- A mobile robot's suspension rocker hangs under a frame rail on a 16 mm pin. Two of these parts, one on each side of the rail, hold the pin.
- Datum: the pin's axis.
- Rail: 30 mm square steel tube; underside 27.5 mm above the axis, top 57.5 mm above.
- Rocker: 29.5 mm wide over its bushes, turning between the two parts; its boss reaches 20 mm above the axis.
- Pin: its 22 mm head lies against one part of each pair and has a notch of 3 mm radius, centred 11.6 mm from the axis. An M3 screw there must stop the pin from turning.
- Load in full braking: the wheel stands outboard of the rail, so the outer part is pushed up with 2.2 kN and the inner one pulled down with 1.1 kN. The brakes add 640 N lengthwise on the outer part, and 400 N the opposite way on the inner one.
- Needed: 400 a year.

Welding a flat plate to each side of the rail gives a 30 mm gap, which leaves the 29.5 mm rocker half a millimetre of play without any milling of the frame. The tube's tolerance and the pull of the welds can use that up, so a 30 mm spacer must be clamped between the plates, at the pin's height, until the welds are cold.

The plate is 6 mm S235, laser cut. The pin presses on the outer one with 2,300 / (16 x 6) = 24 MPa, so wear of the hole is no worry. The top edge lies 50 mm above the axis: it overlaps the rail's side by 22.5 mm and stops 7.5 mm below its top, with room for a weld all round. The plate widens from 40 mm at the pin to 44 mm at the top, and its lower end is rounded about the hole.

Welding pulls thin plates out of line, so the 16 mm hole is drilled and reamed through both plates afterwards. The program draws the finished plate: the laser must leave both holes out, or nothing is left to ream. The M3 thread sits 11.6 mm beside the pin's hole, and is drilled and tapped last, through a jig plugged into that hole, because the screw's 5.5 mm head has only 0.25 mm to spare all round in the pin's notch. The program draws the thread in every plate, but only the one at the pin's head needs it.

The part in build123d (millimetres):

```python
"""Cheek."""

import math
from build123d import *

PIVOT_D = 16
CHEEK_T, CHEEK = 6, [(-19, -19, 18), (19, -19, 18), (22, 50, 3), (-22, 50, 3)]
KEEPER_U = 11.6


def heading(a, b):
    return Vector(b[0] - a[0], b[1] - a[1]).normalized()


def rounded(corners):
    """A closed wire in the XY plane through the corners (u, v, radius)."""
    arcs, edges = [], []
    for before, corner, after in zip([corners[-1], *corners], corners, [*corners[1:], corners[0]]):
        a, b, spot = heading(before, corner), heading(corner, after), Vector(*corner[:2])
        reach = corner[2] * math.tan(math.radians(a.get_angle(b)) / 2)
        arcs.append((spot - a * reach, a, spot + b * reach))
    for (start, way, end), following in zip(arcs, [*arcs[1:], arcs[0]]):
        if start != end:
            edges.append(Edge.make_tangent_arc(start, way, end))
        edges.append(Edge.make_line(end, following[0]))
    return Wire(edges)


def shape(corners, plane=Plane.XY):
    """The face inside the corners, looking along the plane's normal."""
    area = sum(a[0] * b[1] - a[1] * b[0] for a, b in zip(corners, [*corners[1:], corners[0]]))
    return plane * Face(rounded(corners if area > 0 else corners[::-1]))


with BuildPart() as cheek:
    with BuildSketch():
        add(shape(CHEEK))
        Circle(PIVOT_D / 2, mode=Mode.SUBTRACT)
        with Locations((KEEPER_U, 0)):
            Circle(3 / 2, mode=Mode.SUBTRACT)
    extrude(amount=CHEEK_T)

result = cheek.part
```
